- Covers a spinning wafer so that the user can watch it and add drops from above.
- Datum: the spindle's axis; x sideways, y to the rear.
- Rests on a bowl rim, 130 to 134 mm in diameter.
- Hinge: axis at y 105, friction 0.3 N·m. Its leaf is 60 mm wide, lies under the lid from y 91 back, and has M4 threads at x ±25, y 96. The handle and small parts use 0.04 N·m of the friction.
- Handle on top at the front: 92 mm long, M4 inserts at x ±38, y −75.
- Safety switch: a 2 mm plunger at x 75, y 40, pressed by the lid's underside.
- A round cover, 60 mm, closes the dosing opening and swings on an M3 screw at y 24.5.
- A 10 N knock at the free edge when open.
- Solvent vapour and stray drops.
- One per machine, 100 machines a year.

The lid has to be clear, and light enough for the hinge. Cast acrylic, 5 mm thick, weighs 0.16 kg and pulls with 0.15 N·m; glass of this size would pull with 0.31 N·m, more than the hinge holds. The price is that acetone must never be used to wipe it.

It is 160 mm wide, so that it covers the switch plunger with 4 mm to spare, and 191 mm long. Corners cut by 30 mm leave front and rear edges of 100 mm, enough for handle and hinge.

The dosing hole is 40 mm. The cover overlaps it by 10 mm all round, and nearly 3 mm of acrylic is left between hole and pivot. Swung right round, the cover leaves all but 1 mm of it open.

A 10 N knock backward bends the lid at its two hinge screws with 10 × 178 = 1,780 N·mm, about 8 MPa over the leaf's 60 mm less the two holes.

The laser leaves a clear edge but also stress, which solvents would craze, so the lid is annealed after drilling.

The part in FreeCAD (millimetres):

```python
"""Lid."""

import FreeCAD as App
import Part
from FreeCAD import Vector

SIDES = (-1, 1)
CLEAR = {3: 3.4, 4: 4.5}  # clearance holes
CLOSE_M3 = 3.2
AXIS_Y = 147
LID_W, LID_FRONT, LID_BACK, LID_T, LID_CORNER, LID_HOLE = 160, 65, 256, 5, 30, 40
COVER_PIVOT = 24.5
HANDLE_PITCH = 76
HANDLE_SCREW_Y = 7
HINGE_Y = 252
HINGE_LID_SCREWS = [(s * 25, -9) for s in SIDES]  # from the hinge's axis
LID_SCREWS = [(s * HANDLE_PITCH / 2, LID_FRONT + HANDLE_SCREW_Y - AXIS_Y) for s in SIDES]
LID_SCREWS += [(x, HINGE_Y + y - AXIS_Y) for x, y in HINGE_LID_SCREWS]

# the origin lies over the spindle
x, front, back = LID_W / 2, LID_FRONT - AXIS_Y, LID_BACK - AXIS_Y
outline = [
    Vector(-x + LID_CORNER, front, 0),
    Vector(x - LID_CORNER, front, 0),
    Vector(x, front + LID_CORNER, 0),
    Vector(x, back - LID_CORNER, 0),
    Vector(x - LID_CORNER, back, 0),
    Vector(-x + LID_CORNER, back, 0),
    Vector(-x, back - LID_CORNER, 0),
    Vector(-x, front + LID_CORNER, 0),
]
lid = Part.Face(Part.makePolygon(outline + outline[:1])).extrude(Vector(0, 0, LID_T))

holes = [
    Part.makeCylinder(LID_HOLE / 2, LID_T + 2, Vector(0, 0, -1)),
    Part.makeCylinder(CLOSE_M3 / 2, LID_T + 2, Vector(0, COVER_PIVOT, -1)),
]
holes += [Part.makeCylinder(CLEAR[4] / 2, LID_T + 2, Vector(x, y, -1)) for x, y in LID_SCREWS]
lid = lid.cut(holes)

result = lid
Part.show(result)
```
